Two flat deck plates of a drone, each 2 mm thick, must be held 38 mm apart, face to face, at six points around the middle. Design the post for those points.

An M3 x 8 countersunk screw enters each end on the post's axis, through the plate, and its head lies flush with the plate's outer face. Wiring leaves a clear circle of 18 mm around that axis.

In the worst landing the whole payload force, 148 N, may press on one post. A strap can pull on it with 74 N. The drone works outdoors in dust and dew. We use 3,600 posts a year.

The screws reach 8 - 2 = 6 mm into each end. I tap 7 mm deep and drill 10 mm, so the screw clamps the plate before it runs out of thread.

A 7 mm round bar leaves 2 mm of wall around an M3 thread. The end face, 6.2 mm across inside its chamfer, has 23 mm² around the thread, so 148 N gives under 7 MPa. Strength doesn't set the diameter; wall around the thread does.

The post is sawn from 6061-T6 bar, then faced, drilled and tapped at each end on the lathe. Facing gives the 38 mm length that spaces the plates. Both ends are alike, so it can't be fitted upside down. A 0.4 mm chamfer removes the burr that would hold the plate off its seat, and anodising protects it outdoors.

The part in OpenSCAD (millimetres):

```openscad
// Standoff.

$fn = 96;

BODY_GAP = 38;
TAP_DRILL = 2.5;
LEAD_IN = 0.4;
STANDOFF_D = 7;
STANDOFF_THREAD = 7;
STANDOFF_DRILLED = 10;

eps = 0.01;

module post() {
    rotate_extrude()
        polygon([
            [0, -BODY_GAP / 2],
            [STANDOFF_D / 2 - LEAD_IN, -BODY_GAP / 2],
            [STANDOFF_D / 2, -BODY_GAP / 2 + LEAD_IN],
            [STANDOFF_D / 2, BODY_GAP / 2 - LEAD_IN],
            [STANDOFF_D / 2 - LEAD_IN, BODY_GAP / 2],
            [0, BODY_GAP / 2]
        ]);
}

module hole(d, depth) {
    translate([0, 0, -depth])
        cylinder(d = d, h = depth + eps);
}

difference() {
    post();
    for (side = [0, 180])
        rotate([side, 0, 0])
            translate([0, 0, BODY_GAP / 2]) {
                hole(3, STANDOFF_THREAD);
                hole(TAP_DRILL, STANDOFF_DRILLED);
            }
}
```
